- Carries the rope drum of a small clutch, which turns to and fro in every stride.
- Positions run along the axis, from the back plate's inside.
- Two bearings, 6 mm bore: inner rings at -3.8 to 1.2 mm and 18.8 to 23.8 mm.
- Drum: three discs with 7.05 mm bores, from 1.6 to 8.7 mm, screwed to a ratchet with a 6.97 mm bore, from 8.7 to 12.7 mm. The ratchet must sit fast on the shaft.
- The rope's torque goes through the drum's screws to the ratchet. The shaft sees bending: at worst the bearings push back with 370 N (rear) and 340 N (front), and the ratchet loads it over its whole seat, since a pawl pushes the ratchet at 10.9 mm while the rope pulls the drum at 5 mm.
- A spiral spring, strip 0.4 × 5 mm, lies from 13.2 to 18.2 mm. It is made for a 10 mm arbor, hooks into the shaft and pulls with up to 112 N mm.
- It should be light; sweat may reach it; 20 a year.

Torque bypasses the shaft, so bending sizes it. The rear bearing's 370 N acts 10 mm from the ratchet's rear face: 3.7 N m. On a 7 mm section with a 3.5 mm bore that is about 117 MPa, which stainless 303 bears. It also turns well and resists sweat. The bore saves mass where the metal does little.

All diameters are turned from one bar. The 6 mm journals end at shoulders 1.3 and 18.7 mm from the datum, 0.1 mm off each inner ring, so the shaft cannot bind. The 7 mm seat presses into the ratchet's 6.97 mm bore, and the other discs slide over it with 0.05 mm. A short taper starts the press.

The arbor is 10 mm across from 12.7 to 18.2 mm. Its rear face is the stop for the ratchet, and it gives the spring the diameter it is made for. One slit, 1 mm wide and 1.4 mm deep, is milled along it and left open at the front end. The spring's hook slides in from there.

The part in build123d (millimetres):

```python
"""Drum shaft: a plain shaft with an arbor, in whose slit the return spring hooks; the ratchet is pressed on up to it."""

from build123d import *

EDGE = 0.3  # edge break and lead-in
GAP = 20
BEARING_BORE = 6
BEARING_W = 5
FLANGE_T = 1.2
SHAFT_D = 7
SHAFT_BORE = 3.5
SHAFT_COLLAR_D = 8.2
END_PLAY = 0.1
SEAT_LEAD = (0.15, 0.5)  # taper for the pressed hubs
RETAINER_Z, RETAINER_T, PULLEY_T, DISC_T, RATCHET_T = 1.6, 2.2, 2.4, 2.5, 4  # the ratchet lies midway between the plates
PULLEY_Z = RETAINER_Z + RETAINER_T
DISC_Z = PULLEY_Z + PULLEY_T
RATCHET_Z = DISC_Z + DISC_T
SPIRAL_W = 5
SPIRAL_PLAY = 0.5
ARBOR_D, SLIT_W, SLIT_DEPTH = 10, 1, 1.4  # on the drum's shaft
SPIRAL_Z = RATCHET_Z + RATCHET_T + SPIRAL_PLAY
BASE = (Align.CENTER, Align.CENTER, Align.MIN)


def turned(*outline, mode=Mode.ADD):
    """Revolves (radius, z) corners about Z."""
    with BuildSketch(Plane.XZ) as profile:
        Polygon(*outline, align=None)
    revolve(profile.sketch, Axis.Z, mode=mode)


SHAFT_ENDS = (FLANGE_T - BEARING_W, GAP - FLANGE_T + BEARING_W)
SHAFT_SHOULDERS = (FLANGE_T + END_PLAY, GAP - FLANGE_T - END_PLAY)
COLLAR_Z, ARBOR_END = RATCHET_Z + RATCHET_T, SPIRAL_Z + SPIRAL_W


def make_pawl_shaft():
    """The plain shaft with its collar, before the arbor is added."""
    (z0, z3), (z1, z2), journal, seat = SHAFT_ENDS, SHAFT_SHOULDERS, BEARING_BORE / 2, SHAFT_D / 2
    with BuildPart() as shaft:
        turned((0, z0), (journal - EDGE, z0), (journal, z0 + EDGE), (journal, z1), (seat - SEAT_LEAD[0], z1), (seat, z1 + SEAT_LEAD[1]), (seat, COLLAR_Z),
               (SHAFT_COLLAR_D / 2, COLLAR_Z), (SHAFT_COLLAR_D / 2, z2), (journal, z2), (journal, z3 - EDGE), (journal - EDGE, z3), (0, z3))
        Hole(SHAFT_BORE / 2)
    return shaft.part


with BuildPart() as shaft:
    add(make_pawl_shaft())
    with Locations((0, 0, COLLAR_Z)):
        Cylinder(ARBOR_D / 2, ARBOR_END - COLLAR_Z, align=BASE)
    Hole(SHAFT_BORE / 2)
    with Locations((ARBOR_D / 2, 0, COLLAR_Z)):
        Box(2 * SLIT_DEPTH, SLIT_W, GAP, align=BASE, mode=Mode.SUBTRACT)

result = shaft.part
```
